An 18 mm hose under 400 N of tension is led round a bend by several rollers and turns through about 24° at this one. The roller runs on a fixed 6 mm stainless pin between side plates 54 mm apart. The hose's centreline must pass 16 mm from the pin's axis and stay centred. The next roller, 36 mm in diameter, has its axis 30 mm away. Hose speed reaches 264 mm/s; cement grit and daily hosing rule out grease. 450 are needed a year.

The hose presses with 2 × 400 × sin 12° = 166 N. On a 6 mm pin over 53 mm that is only 0.5 MPa, so the roller can be its own plain bearing. Acetal runs without grease on stainless steel and does not rust. It is turned from bar.

The centreline asks for a waist radius of 16 − 9 = 7 mm. The 14 mm waist is flat for 6 mm, then flares on both sides to 22 mm, which brings a wandering hose back to the middle. The flanks stay about 0.4 mm clear of a centred hose, so it does not wedge.

The neighbour allows a radius of 12 mm at most; 11 mm leaves 1 mm between the two. The roller is 53 mm long, with 0.5 mm free at each end, and its bore is 6.2 mm so that fine grit can wash through.

CAD program (FreeCAD, mm):

```python
"""Bow roller."""

import FreeCAD as App
import Part
from FreeCAD import Vector

LEAD_IN = 0.5
CAGE_H = 60
CAGE_PIN_D = 6
HEAD_T = 3
ROLLER_PLAY = 0.5
BOW_ROLLER_D = 22
BOW_GROOVE = 4
BOW_Y = CAGE_H / 2 - HEAD_T


def spin(points):
    """Revolves a half section (radius, z) about the z axis."""
    corners = [Vector(r, 0, z) for r, z in points]
    face = Part.Face(Part.makePolygon(corners + corners[:1]))
    return face.revolve(Vector(0, 0, 0), Vector(0, 0, 1), 360)


def grooved_roller(d, groove=BOW_GROOVE, wall=BOW_Y, pin=CAGE_PIN_D):
    half = wall - ROLLER_PLAY
    side = [
        (d / 2 - groove, 3),
        (d / 2, 11),
        (d / 2, half - LEAD_IN),
        (d / 2 - LEAD_IN, half),
        (pin / 2 + 0.1, half),
    ]
    return spin(side + [(r, -z) for r, z in side[::-1]])


roller = grooved_roller(BOW_ROLLER_D)

result = roller
Part.show(result)
```
